This lid closes the back of a prosthetic hand, holds the control board and seats a decorative plate that a child pulls off; it sees knocks in dry use. Take the rear of the plate's flat seat as datum, x along it to the fingers, y to the thumb and z outward: the plate has steel strips of 20 x 8 mm at (23, ±12), to be drawn by 8 x 2 mm magnets in pairs 12 mm apart, and 5 mm pegs 3 mm long at (7, 0) and (31, 0), and beyond y ±26 it falls away at 40°. The frame below, which rises 12° toward the fingers against the seat, has M2 threads at (12.6, 33.3, −28), (12.6, −29.3, −28) and (50.6, ±31, −19.9) and a 2.95 mm hole 5.3 mm ahead of each rear one, and the 35 x 44 mm board has screw holes at x 3.5 and 32.5, y ±19; 100 lids a year. At its front the plate has a lip, which hangs 3.1 mm below the seat from x 38.3 on. Along the frame, its dome ends 13 mm behind the rear threads; a knuckle guard 41 mm wide begins 5.3 mm behind the front ones, and the guard's outer blocks 3.2 mm ahead of them.

The plate hides the roof, so the roof can be the face that lies on the printer's bed. Filament-printed ABS then gives a flat seat, and the board's standoffs grow straight up from it, without a mould for 100 a year. The two front feet reach out 8.5 mm, high above the bed, so they are printed on supports.

The roof is 1.8 mm thick and the side walls 2 mm. The magnets drop into pockets from inside and stop behind a 0.6 mm skin, so a child can't pick them out. The board hangs on 2.5 mm standoffs, 1.7 mm from the magnets' inner faces. If a glue joint fails, the magnet meets the board before it can leave its pocket.

Bosses back the two peg holes, which have 0.45 mm of play so that the plate comes off by hand. Two short pegs of 2.5 mm place the lid on the frame. The four screws pass 2.6 mm holes, which forgive printed tolerances, and clamp 2.5 mm of plastic.

CAD program (CadQuery, mm):

```python
"""Back lid. The solid's origin is the rear of the plate's seat.

Places on the hand, its frame and the knuckle guard are given from the wrist, with x along the frame; ROOF is the seat's place there.
"""

import math
import cadquery as cq

SEAM = 0.3  # between covers
BOND = 0.1  # glue line
LEAD_IN = 0.3  # at the mouths of bores and pockets
MAGNET_D = 8
MAGNET_SKIN = 0.6
PEG_L = 3
PEG_PLAY = 0.45
M2, M25, M3, M4 = 2, 2.5, 3, 4
INSERT_L = {M2: 3, M25: 4, M4: 8}  # brass heat-set inserts, in holes of thread + 1
COARSE = {M2: 2.6}  # ISO 273
HEAD = {M2: (4, 1.6), M25: (5, 2.1), M3: (5.6, 2.4), M4: (8, 3.1)}  # ISO 7045 pan heads
HAND_WALL, NECK_X = 2, 0.9
HAND_ROWS = [  # x, little-finger side, thumb side, palm, back, corner cut and ease at the palm, the same at the back
    (NECK_X, -16.8, 16.8, -16.8, 16.8, 9.8, 7, 9.8, 7),
    (3, -20.3, 19.5, -17.6, 19, 11, 8, 11.5, 8),
    (6, -24, 22.7, -18, 21.8, 12, 8, 13.5, 9),
    (11, -28, 27, -18, 25.5, 11.5, 8, 15, 10),
    (16.5, -30.5, 31, -17.8, 28.5, 10, 7, 14, 9),
    (23, -32, 34.5, -17.8, 37, 8, 5, 11, 6),
    (32, -33, 37, -17.8, 40, 6, 4, 6, 4),
    (45, -33.3, 37.3, -17.8, 40, 5, 3.5, 6, 4),
    (60, -34, 36.5, -17.8, 40, 5.5, 3.5, 6, 4),
    (77, -35, 35.3, -17.8, 40, 6, 4, 6, 4),
    (88, -35, 35, -17.8, 40, 7, 4, 6, 4),
    (97, -33.8, 33.8, -17.8, 40, 8, 4, 6, 4),
]
DECK = 5
ROOF = cq.Location((23, 0, 35), (0, 12, 0))  # where the plate lies on the back lid
ROOF_L = 37.5
PLATE_HALF, WING_SLOPE, WING_Y = 26, 40, 41.5
PLATE_REAR = (17.5, 32.5)
WING_TIP, WING_T = (72.5, 20.5), 3
NOTCH_X = 61.5
LIP_Z = 24
GUARD_X = 63
GUARD_HALF = 20.5
OUTER_BLOCK_X = 71.5
MOTOR_Y = 2
DOWN = (180, 0, 0)
DOME_X = 16.5
GRIP, ROOF_T, STANDOFF, SEAM_LAND = 2.5, 1.8, 2.5, 1.2
BACK_SCREWS = [cq.Location((29.5, MOTOR_Y + side * 31.3, DECK)) for side in (-1, 1)] + [cq.Location((68.3, side * 31, DECK)) for side in (-1, 1)]
LID_PEG_D, BACK_PEGS = 2.5, [cq.Location((5.3, 0, 0)) * f for f in BACK_SCREWS[:2]]
PLATE_SEATS = [ROOF * cq.Location((23, side * 12, 0), DOWN) for side in (-1, 1)]  # on the roof, z toward the magnets
PLATE_PEG_D, PLATE_PEGS = 5, [ROOF * cq.Location((x, 0, 0)) for x in (7, 31)]
CONTROL = ROOF * cq.Location((18, 0, -ROOF_T - STANDOFF), DOWN)
CONTROL_HOLES = [CONTROL * cq.Location((x, y, 0)) for x in (-14.5, 14.5) for y in (-19, 19)]
MAGNETS = [seat * cq.Location((x, 0, MAGNET_SKIN)) for seat in PLATE_SEATS for x in (-6, 6)]


def outline(corners, inset=0.0):
    """A wire through corners (u, v, ease), counter-clockwise, each eased over that length, drawn in by inset."""
    count = len(corners)
    points, eases = [cq.Vector(u, v, 0) for u, v, _ in corners], [c[2] for c in corners]
    ways = [(points[(k + 1) % count] - points[k]).normalized() for k in range(count)]
    for k in range(count):
        a, b = ways[k - 1], ways[k]
        points[k] = points[k] + cq.Vector(-a.y - b.y, a.x + b.x, 0) * (inset / (1 + a.dot(b)))
        if eases[k]:
            eases[k] = max(eases[k] - inset * a.cross(b).z / (1 + a.dot(b)), 0.4)

    def toward(k, j):
        way = points[j] - points[k]
        return points[k] + way.normalized() * min(eases[k], 0.47 * way.Length)

    edges = []
    for k in range(count):
        after = (k + 1) % count
        if eases[k]:
            edges.append(cq.Edge.makeBezier([toward(k, k - 1), points[k], toward(k, after)]))
        edges.append(cq.Edge.makeLine(toward(k, after), toward(after, k)))
    return cq.Wire.assembleEdges(edges)


def even(rows, count):
    """Rows at even steps, on curves that pass through the given ones without overshoot."""
    steps = [math.hypot(b[0] - a[0], b[1] - a[1]) for a, b in zip(rows, rows[1:])]
    rates = [[(v - u) / h for u, v in zip(a, b)] for a, b, h in zip(rows, rows[1:], steps)]
    slopes = [rates[0], *([2 * p * q / (p + q) if p * q > 0 else 0 for p, q in zip(a, b)] for a, b in zip(rates, rates[1:])), rates[-1]]
    out = []
    for i in range(count):
        s, k = i * sum(steps) / (count - 1), 0
        while k < len(steps) - 1 and s > steps[k]:
            s, k = s - steps[k], k + 1
        t, h = s / steps[k], steps[k]
        out.append([(1 + 2 * t) * (1 - t) ** 2 * a + t * (1 - t) ** 2 * h * p + t * t * (3 - 2 * t) * b + t * t * (t - 1) * h * q
                    for a, b, p, q in zip(rows[k], rows[k + 1], slopes[k], slopes[k + 1])])
    return out


def on_plane(name, origin, wire):
    return wire.moved(cq.Location(cq.Plane.named(name, origin)))


def block(xs, ys, zs):
    """A box between two values on each axis."""
    return cq.Workplane("XY", origin=(xs[0], ys[0], zs[0])).box(xs[1] - xs[0], ys[1] - ys[0], zs[1] - zs[0], centered=False)


ALL = (-250, 250)


def hand_section(row, inset=0.0):
    x, y0, y1, z0, z1, c, e, d, f = row
    corners = [(y1 - c, z0, e), (y1, z0 + c, e), (y1, z1 - d, f), (y1 - d, z1, f), (y0 + d, z1, f), (y0, z1 - d, f), (y0, z0 + c, e), (y0 + c, z0, e)]
    return on_plane("YZ", (x, 0, 0), outline(corners, inset))


def hand_skin(inset=0.0):
    """The hand from neck to knuckles; the back lid and the knuckle guard take the place of its top."""
    return cq.Workplane(obj=cq.Solid.makeLoft([hand_section(row, inset) for row in even(HAND_ROWS, 22)]))


def on_roof(along):
    x, _, z = (ROOF * cq.Location((along, 0, 0))).toTuple()[0]
    return x, z


def winged(profile, flat=PLATE_HALF):
    """A side profile swept across the back of the hand and down both wings."""
    end = WING_Y + 3
    drop = (end - flat) * math.tan(math.radians(WING_SLOPE))
    places = [(-end, drop), (-flat, 0), (flat, 0), (end, drop)]
    return cq.Workplane(obj=cq.Solid.makeLoft([on_plane("XZ", (0, y, -d), profile) for y, d in places], True))


def rod(r, low, high):
    """A cylinder on the z axis between two heights."""
    return cq.Solid.makeCylinder(r, high - low, cq.Vector(0, 0, low))


def cone(r_low, r_high, low, high):
    return cq.Solid.makeCone(r_low, r_high, high - low, cq.Vector(0, 0, low))


def at(frames, shape):
    """Copies of a shape, one in each frame."""
    return cq.Workplane(obj=cq.Compound.makeCompound([shape.moved(f) for f in frames]))


def lead_ins(body, frames, d):
    """Chamfers the mouths of bores that open toward the frames' z."""
    return body.cut(at(frames, cone(d / 2 - LEAD_IN, d / 2 + 2 * LEAD_IN, -2 * LEAD_IN, LEAD_IN)))


def insert_holes(body, frames, size, beyond=2.0):
    body = body.cut(at(frames, rod((size + 1) / 2, -INSERT_L[size] - beyond, 0)))
    return lead_ins(body, frames, size + 1)


def screw_holes(body, frames, size, grip, reach=40, clear=COARSE):
    """Clearance holes, counterbored above the grip."""
    return (
        body
        .cut(at(frames, rod(clear[size] / 2, -grip - 0.1, grip + 0.1)))
        .cut(at(frames, rod(HEAD[size][0] / 2 + 0.3, grip, grip + reach)))
    )


def peg_holes(body, frames, d, depth, play=PEG_PLAY):
    """Holes below the frames."""
    body = body.cut(at(frames, rod((d + play) / 2, -depth, depth)))
    return lead_ins(body, frames, d + play)


def pegs(body, frames, d, length, nose=2 * LEAD_IN, taper=LEAD_IN):
    """Pegs with tapered ends, below the frames."""
    return (
        body
        .union(at(frames, rod(d / 2, nose - length, 0)))
        .union(at(frames, cone(d / 2 - taper, d / 2, -length, nose - length)))
    )


def make_back_lid():
    """The hump under the hand plate; the control board hangs under its roof."""
    front = GUARD_X - SEAM
    (x0, z0), (x1, z1) = PLATE_REAR, WING_TIP
    roof = [(0, -20, 0), (x1, -20, 0), (x1, z1 - WING_T - 0.6, 0), (*on_roof(ROOF_L - 0.8), 0), (*on_roof(0.5), 0), (x0 - 5, z0 - WING_T - 5.5, 0), (0, 20, 0)]
    face = [(0, -10, 0), (front, -10, 0), (front, 17, 2), (NOTCH_X - 2, LIP_Z - 0.3, 0), (NOTCH_X - 2, 60, 0), (0, 60, 0)]

    def hump(wall):
        side_view = on_plane("XZ", (0, 60, 0), outline(face, wall))
        return (
            hand_skin(HAND_WALL if wall else 0)
            .intersect(winged(outline(roof, wall), PLATE_HALF - 0.9 - wall / 3))
            .intersect(cq.Workplane(obj=cq.Solid.extrudeLinear(side_view, [], cq.Vector(0, -120, 0))))
        )

    lid = hump(0).intersect(block((DOME_X + SEAM, 100), ALL, (DECK, 60)))
    for side in (-1, 1):  # feet beside the knuckle guard
        lid = lid.union(block((front - 1, OUTER_BLOCK_X - SEAM), sorted((side * (GUARD_HALF + SEAM), side * 34)), (DECK, DECK + GRIP)))

    hollow = hump(ROOF_T).intersect(hand_skin(HAND_WALL - 0.2).translate((SEAM_LAND, 0, 0)))
    mouth = hollow.intersect(block((DOME_X + SEAM + SEAM_LAND, 100), ALL, ALL)).faces("<X").val()
    land = cq.Solid.extrudeLinear(mouth, cq.Vector(-2 * SEAM_LAND, 0, 0))  # a land in place of a feather edge
    room = (
        hollow
        .union(cq.Workplane(obj=land))
        .cut(at(BACK_SCREWS[:2], cq.Workplane().box(7.4, 6.4, 80).val()))
        .cut(at(BACK_PEGS, cq.Workplane().box(5, 6.4, 80).val()))
        .cut(at(CONTROL_HOLES, rod(3, -10, 0)))
        .cut(at(MAGNETS, rod(MAGNET_D / 2 + 1.2, -PEG_L - MAGNET_SKIN, PEG_L - MAGNET_SKIN)))
        .cut(at(PLATE_PEGS, rod(PLATE_PEG_D / 2 + 1.5, -PEG_L, PEG_L)))
    )
    lid = lid.cut(room)

    lid = screw_holes(lid, BACK_SCREWS, M2, GRIP)
    lid = insert_holes(lid, CONTROL_HOLES, M2, 0.3)
    lid = lid.cut(at(MAGNETS, rod(MAGNET_D / 2 + BOND, 0, PEG_L)))  # the board lies too close for a magnet to leave its pocket
    lid = peg_holes(lid, PLATE_PEGS, PLATE_PEG_D, PEG_L + 0.1)
    lid = pegs(lid, BACK_PEGS, LID_PEG_D, PEG_L - 0.5)

    # from the wrist to the plate's seat
    return lid.translate((-23, 0, -35)).rotate((0, 0, 0), (0, 1, 0), -12)


result = make_back_lid()
```
